A carton gripper hangs from a rod at the end of a robot arm. This part joins the two, whose screw patterns don't match. All sizes are about the rod's axis.
- Rod, above: flange 80 across and 10 thick, with a centring boss 40 across and 4 high; four M8 threads on a 63 mm circle, at 45° to the gripper's sides.
- Gripper, below: flat top 130 wide, with four M6 threads on an 86 mm square, for screws 16 long.
- A coupling for air and signals sits on the axis. Its upper half sits in this part, with a rubber body 20.6 across and 8 long, to be squeezed in a 20 mm bore. The collars of both halves, 24 across and 1 thick each, lie one on the other on top of the gripper's face.
- The gripper has to come off from above with the rod in place.
- Load: a 30 kg carton, up to 229 Nm of bending, and up to 145 Nm of twist from the motor that turns the rod.
- 150 a year.

Two screw patterns with one plate between them: each has to be tightened without the other in the way. The M8 screws go up from below into the rod, their heads sunk 8.5 mm so that the gripper's top lies flat. The M6 screws go down from above at the corners, 61 mm from the axis, well outside the 80 mm rod flange. The gripper can then be taken off alone.

The plate is milled from 6061 flat, 110 x 110 x 15. The thickness leaves 6.5 mm under the M8 heads and lets an M8 x 16 fill the rod's 10 mm thread almost completely. At 229 Nm across the corners, an M8 pulls about 3.6 kN and an M6 1.9 kN. Friction carries the 145 Nm of twist: with 15 kN in each M8, 8 kN in each M6 and a friction of 0.15, either joint slips only at some 280 Nm.

On the axis, a 40 mm recess, 5 deep, centres the rod's boss. A 20 mm bore holds the coupling, and a 27 x 2 mm recess below traps both collars.

The part in CadQuery (millimetres):

```python
"""Adapter."""

import cadquery as cq

CLEAR = {3: 3.4, 4: 4.5, 5: 5.5, 6: 6.6, 8: 9, 10: 11, 12: 13.5, 16: 17.5}
TOOL_PCD = 63
TOOL_PILOT = 40
ROD_BORE = 20
ADAPTER, ADAPTER_T, ADAPTER_BOLTS = 110, 15, 86
INSERT_COLLAR = (24, 1)

plate = (
    cq.Workplane("XY")
    .box(ADAPTER, ADAPTER, ADAPTER_T, centered=(True, True, False))
    .edges("|Z")
    .fillet(3)
)

plate = (
    plate.faces("<Z")
    .workplane()
    .polarArray(TOOL_PCD / 2, 45, 360, 4)
    .cboreHole(CLEAR[8], 14, 8.5)
)

plate = (
    plate.faces(">Z")
    .workplane()
    .rarray(ADAPTER_BOLTS, ADAPTER_BOLTS, 2, 2)
    .cboreHole(CLEAR[6], 11, 6.5)
)

plate = plate.faces(">Z").workplane().cboreHole(ROD_BORE, TOOL_PILOT, 5)
plate = plate.faces("<Z").workplane().hole(INSERT_COLLAR[0] + 3, 2 * INSERT_COLLAR[1])

result = plate
```
